This body joins a two-finger gripper to a robot and houses its drive. Millimetres; z from the robot's side, fingers opening along x.

- Robot: recess 71 across, 4 deep, rim at z = 3; M4 threads at (±14, ±28.5), for 45 long screws.
- Gearmotor: 40 across, 21 long, flange at z = 33, pilot 18 x 1, four M3 on a 32 circle at 45°. Its shaft drives a worm, 15 across, in the head.
- Finger head: seats at z = 42; central bore 22; M4 threads at (±25, ±10.3). Two greased gear sectors, 8 wide, dip 7.6 below that seat, within x = ±26.
- Circuit board: 46 x 47, on 25 long M2.5 standoffs at (±18.5, ±19.5).
- A 4 mm cable enters on the -y side through an M8 x 1.25 gland, 11 across flats.

Outside, stay within 80 diameter. A collision may put 28 N m on it. 5,000 a year.

Worm and motor must line up, so the pilots for motor and head are cut in one chucking. The body is turned from 6061-T6 bar, its room, pocket and holes are milled, and it is anodised black.

It is a cup, 75 mm across, open toward the robot. The room is 33 mm deep and takes the motor and, below it, the board. It is 67 mm wide along x, but flats cut it to 50 mm along y. The thick walls left there carry the four long screws and the gland. At 28 N m across their short spacing each screw takes 28/(2 x 0.028) = 500 N.

The roof is 9 mm thick. Motor screws enter from above and head screws from below, all before the board goes in. A raised pilot of 21.98 mm centres the head. A slot 58 x 10 mm in the roof lets the sectors swing and holds their grease; its floor is 1.2 mm thick. The gland slants at 35°, so the cable leaves forward, clear of the robot's flange.

CAD program (build123d, mm):

```python
"""Gripper base."""

from math import cos, radians, sin
from build123d import *

PITCH = {1.6: 0.35, 2.5: 0.45, 3: 0.5, 4: 0.7, 5: 0.8, 6: 1, 8: 1.25}
CLEARANCE = {1.6: 1.8, 2.5: 2.7, 3: 3.4, 4: 4.5, 5: 5.5, 6: 6.6}
COUNTERBORE = {3: 6, 4: 7.5, 6: 10.5}
LEAD_IN = 0.5
SLIP = 0.04  # added to the bore for the motor's pilot
FLOAT = 0.02  # taken off the pilot that centres the head
GRIPPER_R, GRIPPER_SPIGOT, GRIPPER_SPIGOT_DEPTH, GRIPPER_SPIGOT_PLAY = 37.5, 71, 3, 0.2
GRIPPER_SCREWS, GRIPPER_SCREW_SEAT = [(x, y) for x in (-14, 14) for y in (-28.5, 28.5)], 38.5
GRIPPER_BASE = 42
GLAND_SLANT, GLAND_SEAT, GLAND_POCKET, GLAND_BORE_DEPTH = 35, (0, -31, 33), 16, 17
TOOL_GLAND = 8
TOOL_GLAND_THREAD = 5
ROOM_R, ROOM_FLAT, ROOM_CORNER, ROOF_Z = 33.5, 25, 8.5, 33
MOTOR_PILOT = 18
MOTOR_BOLT_R = 16
MOTOR_SCREW_SEAT = 38.5
HEAD_SCREWS = [(x, y) for x in (-25, 25) for y in (-10.3, 10.3)]
BOARD_POSTS = [(x, y) for x in (-18.5, 18.5) for y in (-19.5, 19.5)]
THRUST_BEARING = (8, 22, 7)
HEAD_PILOT = 3
SECTOR_POCKET, SECTOR_POCKET_Z = (58, 10), 34.2  # in the base's roof; it also holds the grease
UP = (Align.CENTER, Align.CENTER, Align.MIN)
DOWN = (Align.CENTER, Align.CENTER, Align.MAX)
FLIP = Rot(180, 0, 0)


def polar(r, angle, z=0):
    return (r * cos(radians(angle)), r * sin(radians(angle)), z)


def C(size=LEAD_IN):
    """Marks a corner of an outline as chamfered."""
    return lambda corner: chamfer(corner, size)


def R(size):
    """Marks a corner of an outline as rounded."""
    return lambda corner: fillet(corner, size)


def outline(*points, plane=Plane.XZ):
    """A sketch through points (u, v), each with an optional C() or R(); on XZ it is a half section (r, z)."""
    with BuildSketch(plane) as sketch:
        with BuildLine():
            Polyline([p[:2] for p in points], close=True)
        make_face()
        for u, v, treat in (p for p in points if len(p) == 3):
            treat(sketch.vertices().sort_by_distance((u, v, 0))[0])
    return sketch.sketch


def drill(d, depth):
    Cylinder(d / 2, depth, align=DOWN, mode=Mode.SUBTRACT)


def tap(d, depth):
    """A blind thread, with its core hole three pitches deeper."""
    drill(d, depth)
    drill(d - PITCH[d], depth + 3 * PITCH[d])


def gripper_base_section():
    spigot, pilot, bore, top = (GRIPPER_SPIGOT - GRIPPER_SPIGOT_PLAY) / 2, (THRUST_BEARING[1] - FLOAT) / 2, (MOTOR_PILOT + SLIP) / 2, GRIPPER_BASE + HEAD_PILOT
    return outline((ROOM_FLAT - 1, 0), (spigot, 0, C()), (spigot, GRIPPER_SPIGOT_DEPTH), (GRIPPER_R, GRIPPER_SPIGOT_DEPTH, C(0.3)), (GRIPPER_R, GRIPPER_BASE, R(1.5)),
                   (pilot, GRIPPER_BASE), (pilot, top, C()), (bore, top), (bore, ROOF_Z), (ROOM_FLAT - 1, ROOF_Z))


def motor_room():
    """The room in the gripper's base; its flats leave a wall for the four long screws and the gland."""
    with BuildSketch() as room:
        Circle(ROOM_R)
        Rectangle(2 * ROOM_R + 2, 2 * ROOM_FLAT, mode=Mode.INTERSECT)
        fillet([v for v in room.vertices() if abs(v.Y) > 1], ROOM_CORNER)
    return room.sketch


def motor_screws(z):
    return [polar(MOTOR_BOLT_R, a, z) for a in range(45, 360, 90)]


GLAND_AT = Pos(GLAND_SEAT) * Rot(GLAND_SLANT, 0, 0)

with BuildPart() as cup:
    revolve(gripper_base_section())
    extrude(motor_room(), ROOF_Z, mode=Mode.SUBTRACT)
    with BuildSketch(Plane.XY.offset(SECTOR_POCKET_Z)):
        SlotOverall(*SECTOR_POCKET)
    extrude(amount=GRIPPER_BASE, mode=Mode.SUBTRACT)
    for d, spots in ((4, [(*at, GRIPPER_SCREW_SEAT) for at in GRIPPER_SCREWS]), (3, motor_screws(MOTOR_SCREW_SEAT))):
        with Locations(*spots):
            Hole(CLEARANCE[d] / 2)
            Cylinder(COUNTERBORE[d] / 2, GRIPPER_BASE, align=UP, mode=Mode.SUBTRACT)
    with Locations(*HEAD_SCREWS):
        Hole(CLEARANCE[4] / 2)
    with Locations(*[Pos(*at, ROOF_Z) * FLIP for at in BOARD_POSTS]):
        tap(2.5, 6)
    with Locations(GLAND_AT):
        Cylinder(GLAND_POCKET / 2, GLAND_POCKET, align=UP, mode=Mode.SUBTRACT)
        drill(TOOL_GLAND, TOOL_GLAND_THREAD + 2)
        drill(TOOL_GLAND - PITCH[TOOL_GLAND], GLAND_BORE_DEPTH)

result = cup.part
```
